Two of these stand opposite each other in the gearbox of a hand hoist, so we need 40,000 a year. Each takes torque from a wheel and passes it on to the load gear.

Measure along its axis from the flange face of the lower bush. That bush has an 8 mm bore and is 5.5 mm deep. The upper bush has a 12 mm bore, its flange face at 30.0, and is 7 mm deep. The wheel is 10 mm wide and belongs between 0.2 and 10.2; it has room for a bore of up to 32 mm, and the joint is yours. The load gear lies between 13.0 and 29.5: module 2, 22 teeth, profile shift 0.2, axis 34 mm away. The ratio there must be 2 to 1.

Torque is 42 Nm at rated load, half as much again at proof. It runs in grease.

A 2 to 1 ratio against 22 teeth fixes 11 teeth. That few would be undercut, so the profile is shifted by 0.35, which almost avoids it and fits the 34 mm centres. The teeth carry 42 / 0.011 = 3.8 kN over 16.5 mm of width.

For the wheel I let the same teeth run on to the lower end and turn them down to 22 mm over 10 mm. They become an eleven-tooth spline, so one hobbing pass cuts both gear and joint. The full teeth form the shoulder on one side of the wheel, and a circlip groove of 21 mm holds the other. The circlip lies within the wheel's width, so the wheel needs a recess in its lower face, 32 mm across and 2.8 mm deep.

The journals are 8 and 12 mm less 0.06 mm for running. The body between them is 29.3 mm long and leaves a little end float.

Material is 16MnCr5: headed blank, turned, hobbed, case hardened 0.4 mm deep, journals ground.

The model, in CadQuery:

```python
"""Idler pinion.

z = 0 is the shoulder above the lower journal, 0.2 mm above the flange face of the lower bush.
Z_WHEEL and Z_LOAD_GEAR count from a plane 7.3 mm below that flange face; only their difference matters here.
"""

import math
import cadquery as cq

IDLER_BUSH, COVER_BUSH = (12, 14, 7, 20), (8, 10, 5.5, 15)  # bore, seat, length and flange, ISO 3547
IDLER_JOURNAL, COVER_JOURNAL = IDLER_BUSH[0], COVER_BUSH[0]
RUN = 0.06  # clearance of machined fits
IDLER = (2, 11, 0.35)
BACKLASH = 0.15
WHEEL_SEAT_D = 22
Z_LOAD_GEAR = 20.3
LOAD_GEAR_W = 16.5
Z_WHEEL = 7.5
WHEEL_W = 10
CIRCLIP_D = 21
CIRCLIP_GROOVE = (1.5, 2.8)
CIRCLIP_ROOM = 32


def polar(radius, angle):
    return radius * math.cos(math.radians(angle)), radius * math.sin(math.radians(angle))


def tip_radius(gear):
    module, count, shift = gear
    return module * (count / 2 + 1 + shift)


def teeth(gear):
    """Involute teeth of 20 degrees, the first on +x."""
    module, count, shift = gear
    pressure, tip = math.radians(20), tip_radius(gear)
    base, root = module * count / 2 * math.cos(pressure), tip - 2.25 * module
    half = (math.pi / 2 + 2 * shift * math.tan(pressure) - BACKLASH / module) / count + math.tan(pressure) - pressure

    def flank(r, side, turn):
        roll = math.acos(min(base / r, 1))
        return polar(r, turn + side * math.degrees(half - math.tan(roll) + roll))

    def foot(side, turn):
        return flank(root, side, turn + side * math.degrees(0.42 * module / root))

    low = root + 0.6 * module
    radii = [low + (tip - low) * k / 5 for k in range(6)]
    outline = cq.Workplane("XY").moveTo(*foot(-1, 0))
    for k in range(count):
        turn = 360 * k / count
        outline = (
            outline
            .bezier([foot(-1, turn), flank(root, -1, turn), flank(low, -1, turn)])
            .spline([flank(r, -1, turn) for r in radii])
            .threePointArc(polar(tip, turn), flank(tip, 1, turn))
            .spline([flank(r, 1, turn) for r in reversed(radii)])
            .bezier([flank(low, 1, turn), flank(root, 1, turn), foot(1, turn)])
            .threePointArc(polar(root, turn + 180 / count), foot(-1, turn + 360 / count))
        )
    return outline.close()


IDLER_L, IDLER_FOOT, IDLER_END = Z_LOAD_GEAR + LOAD_GEAR_W - Z_WHEEL, COVER_BUSH[2], IDLER_BUSH[2]


def idler_profile():
    foot, journal, seat, tip = (COVER_JOURNAL - RUN) / 2, (IDLER_JOURNAL - RUN) / 2, WHEEL_SEAT_D / 2, tip_radius(IDLER) + 1
    return [(0, -IDLER_FOOT), (foot - 0.5, -IDLER_FOOT), (foot, 0.5 - IDLER_FOOT), (foot, 0), (seat - 0.5, 0), (seat, 0.5), (seat, WHEEL_W), (tip, WHEEL_W), (tip, IDLER_L),
            (journal, IDLER_L), (journal, IDLER_L + IDLER_END - 0.5), (journal - 0.5, IDLER_L + IDLER_END), (0, IDLER_L + IDLER_END)]


low, high = CIRCLIP_GROOVE
core = cq.Workplane("XY", origin=(0, 0, -IDLER_FOOT)).circle(IDLER_JOURNAL / 2).extrude(IDLER_FOOT + IDLER_L + IDLER_END)
turned = cq.Workplane("XZ").polyline(idler_profile()).close().revolve(360, (0, 0, 0), (0, 1, 0))
groove = cq.Workplane("XY", origin=(0, 0, low)).circle(CIRCLIP_ROOM / 2).circle(CIRCLIP_D / 2).extrude(high - low)

result = teeth(IDLER).extrude(IDLER_L).union(core).intersect(turned).cut(groove)
```
